- Bolts an 18.4 kg robot arm to its stand and takes up the first joint.
- Datum: the stand's milled plate, 165 across.
- Plate: four M8 threads, usable for 12 mm, on a 132 circle at 45° to two 8 mm pins. The pins lie opposite each other on the same circle and stand 9 mm high; one is round, the other is relieved and only sets the angle. A 32 mm hole on the plate's axis takes the body of the cable gland. The arm must return to its taught place after removal.
- Joint: its face at 24.2 above the datum. Below that it has a spigot 102.92 across and 11 long, with ten evenly spaced radial M4 threads 5.5 under the face. A rubber band 10.9 wide, for a neck of 111, covers the screws.
- The arm's cable leaves downward on the axis through an M20 gland with 9 mm of thread and a 5 mm nut.
- Overturning moment up to 150 N m in any direction.
- Wet cleaning all round.
- One per robot, 12 a year.

There are only 24.2 mm between plate and joint, and two centrings have to agree, so I turn the foot in one piece from 6061 bar and anodise it.

The base is 149 across and 10 thick. M8 × 20 screws then reach 10 mm into the plate, and the 9 mm pins stay below the surface. Opposite bolts stand 132 mm apart, so 150 N m in the worst direction puts about 1.1 kN on one, which is little for M8. The pin holes are reamed to 8.02.

With both pin holes on one diameter, the foot would also fit half a turn round, and the arm would then miss every taught place by 180°. So the hole for the relieved pin lies 10° off that diameter along the 132 circle, anticlockwise from above. Half a turn round, each hole now misses its pin by 11.5 mm, and the foot can't go down. The brief has the pins opposite each other, so I ask the plate's designer to move the relieved pin by the same 10°, and to turn it 5° the same way about its own axis, so that it still gives way along the line between the two pins. Without that move the foot doesn't go onto the plate.

The body above is 116 across at its root, which leaves 1.5 mm beside the screw heads. It narrows to 111 for the band. The socket in it is 103 wide and 11.5 deep, with ten countersunk holes through a 4 mm wall.

Below the socket a 90 mm chamber leaves room for the gland's nut. Its floor is 4 mm thick: with the 5 mm nut, that uses exactly the gland's 9 mm of thread.

CAD program (build123d, mm):

```python
"""Arm foot."""

import math
from dataclasses import dataclass
from build123d import *

X = Vector(1, 0, 0)
Z = Vector(0, 0, 1)
PITCH = {2.5: 0.45, 3: 0.5, 4: 0.7, 5: 0.8, 6: 1, 8: 1.25, 16: 2, 20: 1.5}  # metric threads
CLEAR = {2.5: 2.9, 3: 3.4, 4: 4.5, 5: 5.5, 6: 6.6, 8: 8.5}  # clearance holes
TAP_DRILL = {2.5: 2.05, 3: 2.5, 4: 3.3, 5: 4.2, 6: 5, 8: 6.8, 16: 14, 20: 18.5}
CSK_HEAD, CSK_SUNK = 2.24, 0.2  # ISO 10642: head over thread diameter, and how far the head lies under the face
LEAD_IN = 0.4  # chamfer on turned edges
PLAY = 0.04  # comes off a spigot
PRESS = 0.02  # interference of a press fit


def frame(origin, z=Z, x=None):
    return Location(Plane(origin, x_dir=x, z_dir=z))


def circle_of(diameter, angles, z=0, way=Z):
    """Places on a bolt circle, each looking along way. angles: a list, or a count to space evenly."""
    angles = [360 * (k + 0.5) / angles for k in range(angles)] if isinstance(angles, int) else angles
    return [Rot(0, 0, a) * frame((diameter / 2, 0, z), way) for a in angles]


@dataclass
class Holes:
    """Like holes. Each place lies at a mouth and looks out of the material."""
    places: list
    d: float
    depth: float
    tapped: bool = False
    reamed: bool = False
    blind: bool = False  # a blind hole is drilled deeper than its thread, and ends in the drill's point
    flat: bool = False  # a counterbore
    countersink: float = 0
    fine: float = 0  # the pitch of a fine thread

    @property
    def pitch(self):
        return self.fine or PITCH[self.d]

    @property
    def drill(self):
        return round(self.d - self.fine, 1) if self.fine else TAP_DRILL[self.d] if self.tapped else self.d

    @property
    def drilled_depth(self):
        return self.depth + (2.5 * self.pitch if self.tapped and self.blind else 0)


def drill(*groups):
    """Cuts the holes out of the part that is being built."""
    for holes in groups:
        r, core, sink = holes.d / 2, holes.drill / 2, holes.countersink / 2
        points = [(0, 0.3), (sink + 0.3, 0.3), (r, r - sink)] if sink else [(0, 0.3), (r, 0.3)]
        points += [(r, -holes.depth)]
        if holes.blind and holes.tapped:
            points += [(core, -holes.depth), (core, -holes.drilled_depth)]
        points += [(0, -holes.drilled_depth - (0.6 * core if holes.blind else 0))]
        tool = Solid.revolve(Face(Wire.make_polygon([(u, 0, v) for u, v in points])), 360, Axis.Z)
        with Locations(*holes.places):
            add(tool, mode=Mode.SUBTRACT)


def broken(points, size=LEAD_IN):
    """A half section of (diameter, z) points as (radius, z), with every square outer corner chamfered."""
    ring = [Vector(d / 2, z) for d, z in points]
    turn = math.copysign(1, sum(a.cross(b).Z for a, b in zip(ring, ring[1:] + ring[:1])))
    section = []
    for before, corner, after in zip(ring[-1:] + ring, ring, ring[1:] + ring[:1]):
        back, on = before - corner, after - corner
        shorter = min(back.length, on.length)
        outer = size and corner.X > 0 and abs(back.dot(on)) < 1e-6 and turn * on.cross(back).Z > 0 and shorter > 1.5 * size
        leg = size if shorter > 1.8 * size else shorter  # a low step is all chamfer
        section += [corner + back.normalized() * leg, corner + on.normalized() * leg] if outer else [corner]
    return [(p.X, p.Y) for p, following in zip(section, section[1:] + section[:1]) if (p - following).length > 1e-6]


def turned(points, *groups, lead_in=LEAD_IN):
    """A round piece from its half section of (diameter, z) points, and its holes."""
    with BuildPart() as piece:
        with BuildSketch(Plane.XZ):
            Polygon(*broken(points, lead_in), align=None)
        revolve(axis=Axis.Z)
        drill(*groups)
    return piece.part


SHOULDER_HEIGHT = 89.2
CAST_STOCK = 1.5
LID_RECESS = 8
STANDOFF = 20
BOARD_T = 2.4
BRAKE_ANGLE = 90
READER_ANGLE = 256
PIN_D = 3
PIN_HEIGHT = 3.5
PIN_STROKE = 3
STAR_T = 2
CODE_RING_T = 4
CLUTCH_SHIM = 0.5  # DIN 988, picked in steps of 0.1 to take up the stack's tolerance, and proved by the torque at which the star slips
END_FLOAT = 0.25  # the wave spring behind the rear bearing lies flat after this, and stops the rotor


class Module:
    """Sizes of a joint module, large and small. It turns about z; the output looks down, the lid up, the side port along +x."""

    def __init__(self, name):
        size = lambda large, small: large if name == "Large" else small
        self.name = name
        # housing and lid
        self.barrel, self.port_d, self.blend = size(118, 76), size(114, 73), size(4, 3)
        self.out, self.port, self.top = size(65, 47), size(71, 47.65), size(72, 56)  # coupling plane, port face, crown of the lid
        self.gap = size(2.5, 2)
        self.slant, self.slant_z = size(12, 20), size(49.5, 26.5)
        self.lid_edge, self.crown = size(8, 7), size(2, 2.5)
        self.lid_circle = size(103, 64)
        self.lid_screws = size({45: 16, 135: 30, 225: 30, 315: 16}, {60: 25, 180: 40, 300: 25})  # angle: length
        # coupling: a spigot in a socket, with countersunk radial screws under a band
        self.socket, self.spigot_bore, self.spigot = size(103, 63), size(87, 51), size(11, 8)
        self.play = size(2, 1) * PLAY  # in a milled bore
        self.neck, self.neck_length = self.port_d - 2 * CAST_STOCK, self.spigot + size(0.3, 0.9)
        self.m, self.radial_count, self.radial_length, self.radial_z = size(4, 3), size(10, 8), size(12, 8), size(5.5, 4.2)
        # strain wave gear, catalogue sizes 25 and 14
        self.gear_size, self.gear_d, self.spline_d, self.tooth_d = size(25, 14), size(110, 70), size(85, 50), size(63.5, 35.5)
        self.gear_circle, self.spline_circle, self.gear_count, self.spline_count = size(102, 64), size(77, 44), size(12, 8), size(16, 8)
        self.recess = self.gear_circle - 2 * self.m - 1  # in the gear's back: it centres the front flange, and that the motor housing
        self.flange_d = self.gear_d - 0.4  # both lie free in the gear seat
        self.gear_screw, self.spline_screw, self.plate_t = size(35, 25), size(16, 10), size(8, 5)
        self.spline_z, self.ring_z0, self.ring_z1 = size(-59, -44), size(-52, -39), size(-32, -26)
        self.wave_z0, self.wave_z1 = size(-50, -38), size(-35, -28)
        self.front_t, self.flange_t, self.ledge_t, self.ledge_bore = size(3, 2), size(3, 2.5), size(10, 8.5), size(94, 58)
        self.seat_z = self.ring_z1 + self.front_t + self.flange_t
        # rotor shaft, its bearings (6805, 6803) and its outer seal
        self.bearing, self.bearing_size = size(6805, 6803), size((25, 37, 7), (17, 26, 5))
        self.bearing_bore, self.bearing_d, self.bearing_w = self.bearing_size
        self.bearing_seat, self.floating_seat, self.journal = self.bearing_d - PRESS / 2, self.bearing_d + PRESS / 2, self.bearing_bore + PRESS / 2  # K7, H7 and k5
        self.seal_bore, self.seal_d, self.seal_w = size(24, 16), size(32, 24), size(4, 3)
        self.shaft_bore, self.wave_bore = size(18, 11.5), size(22, 15)
        self.wave_seat = self.wave_bore + size(0.035, 0.025)  # pressed into the wave generator
        self.front_z, self.rear_z, self.deck_z = size(-27, -22), size(8, 2), size(18, 10)  # under each bearing; rear face of the motor housing
        # cable tube: pressed into the output flange, sealed in the wave generator, and carried in the rotor shaft's end
        self.tube_d, self.tube_bore, self.tube_seat = size(16, 10), size(13, 7), size(16.5, 10.5)
        self.tube_bearing, self.tube_bearing_size = size(6702, 679), size((15, 21, 4), (9, 14, 4.5))
        self.tube_journal, self.tube_bearing_seat = self.tube_bearing_size[0] + size(PRESS / 2, PRESS / 4), self.tube_bearing_size[1] + PRESS / 2
        # frameless motor
        self.stator_d, self.stator_bore, self.stack, self.winding, self.rim = size(85, 50), size(63, 35), size(13, 8), size(5.5, 4), size(2.2, 1.6)
        self.rotor_bore, self.stack_z, self.motor_d = size(51, 26), size(-12.5, -11), size(91, 55)
        # brake, encoders and board
        self.gauge = size(23.5, 15)  # solenoid and read heads stand this far from the axis
        self.star_z = self.deck_z + PIN_HEIGHT + PIN_D / 2 - STAR_T
        self.star_tip, self.star_hub, self.spoke = self.gauge - 1, self.gauge - PIN_STROKE - 0.6, size(5, 4)  # two radii, and the width of a spoke's tip
        self.clutch, self.clutch_h, self.clutch_free = size((34, 25.4, 0.8), (22.5, 17.3, 0.4)), size(1.2, 0.6), size(1.6, 0.85)  # a disc spring on each face of the star: outside, inside, thickness; heights
        self.clutch_force = size(520, 105)  # the star slips at 2 and 0.3 N m
        self.shim_d, self.shim_z = size(35, 24), self.star_z + STAR_T + self.clutch_h
        self.clip_t, self.groove_d, self.groove_w = size((1.2, 23.9, 1.3), (1, 16.2, 1.1))  # DIN 471: it backs the shim
        self.code_z = self.shim_z + CLUTCH_SHIM + self.clip_t
        self.shaft_top = self.code_z + CODE_RING_T + 0.5
        self.preload, self.preload_force = size((36.6, 31, 0.6, 4), (25.6, 21.4, 0.35, 4)), size(150, 55)  # the gear's thrust at peak torque is 120 and 40 N
        self.preload_h = self.preload[2] + END_FLOAT
        self.standoff_circle, self.board_d, self.board_z = size(80, 46), size(92, 56), self.deck_z + STANDOFF
        self.lead_angle, self.lead_r, self.lead_hole, self.riser_r = size(118, 136), size(36, 20), size(10.5, 7), size(50, 31)
        self.wire, self.phase_wire, self.signal_wire = size(3, 1.8), size(2, 1.4), 1.4
        self.power_pitch, self.power_plug, self.power_amps = size(5.08, 3), size((7, 15), (5.6, 10)), size(30, 13)  # depth and mated height
        self.plugs = {  # radius, angle, poles
            "inner": (size(22, 12), 180, 4), "outer": (size(28, 18), 0, 4), "motor": (size(35, 21), self.lead_angle, 3),
            "brake": (size(38, 21), BRAKE_ANGLE, 2), "motor encoder": (size(38, 21), READER_ANGLE - size(11, 17), 4), "output encoder": (size(38, 21), READER_ANGLE + size(11, 17), 4)}
        self.rated, self.peak = size(67, 7.8), size(150, 28)

    @property
    def port_face(self):
        return frame((self.port, 0, 0), X, Z)

    @property
    def slant_plane(self):
        return Plane(Pos(0, 0, self.slant_z) * Rot(0, -self.slant, 0))

    def boss_z(self, angle):
        return self.top - LID_RECESS - self.lid_screws[angle] + 6

    def radial(self, diameter, face=Location()):
        return [face * p for p in circle_of(diameter, self.radial_count, -self.radial_z, X)]

    def socket_holes(self, face=Location()):
        return Holes(self.radial(self.neck, face), CLEAR[self.m], (self.neck - self.socket) / 2 + 1, countersink=CSK_HEAD * self.m + 2 * CSK_SUNK)

    def spigot_holes(self, face=Location()):
        return Holes(self.radial(self.socket, face), self.m, (self.socket - self.spigot_bore) / 2 + 0.5, tapped=True)

    def gear_holes(self, z, depth):
        return Holes(circle_of(self.gear_circle, self.gear_count, z, -Z), CLEAR[self.m], depth)

    def station(self, angle):
        return Rot(0, 0, angle) * Pos(self.gauge, 0, self.deck_z)

    def pitch(self, plug):
        return self.power_pitch if plug in ("inner", "outer", "motor") else SIGNAL_PITCH

    def plug_place(self, plug):
        radius, angle, _ = self.plugs[plug]
        return Rot(0, 0, angle) * Pos(radius, 0, BOARD_T)


LARGE = Module("Large")
SIGNAL_PITCH = 2
FOOT_D, FOOT_T, FOOT_CIRCLE, FOOT_BORE, FOOT_H = 149, 10, 132, 90, SHOULDER_HEIGHT - LARGE.out
FOOT_FLOOR = 4
GLAND_HOLE = 20.2
FOOT_BOLTS, FOOT_PINS = 4, (0, 190)  # round pin, relieved pin: off the diameter, so that the foot fits only one way round


def arm_foot():
    j, floor = LARGE, FOOT_H - LARGE.spigot - 0.5
    section = [(GLAND_HOLE, 0), (FOOT_D, 0), (FOOT_D, FOOT_T), (j.port_d + 2, FOOT_T), (j.port_d + 2, FOOT_H - j.neck_length - 2), (j.neck, FOOT_H - j.neck_length),
               (j.neck, FOOT_H), (j.socket, FOOT_H), (j.socket, floor), (FOOT_BORE, floor), (FOOT_BORE, FOOT_FLOOR), (GLAND_HOLE, FOOT_FLOOR)]
    return (section, Holes(circle_of(FOOT_CIRCLE, FOOT_BOLTS, FOOT_T), CLEAR[8], FOOT_T), Holes(circle_of(FOOT_CIRCLE, FOOT_PINS, FOOT_T), 8.02, FOOT_T, reamed=True),
            j.socket_holes(Pos(0, 0, FOOT_H)))


result = turned(*arm_foot())
```
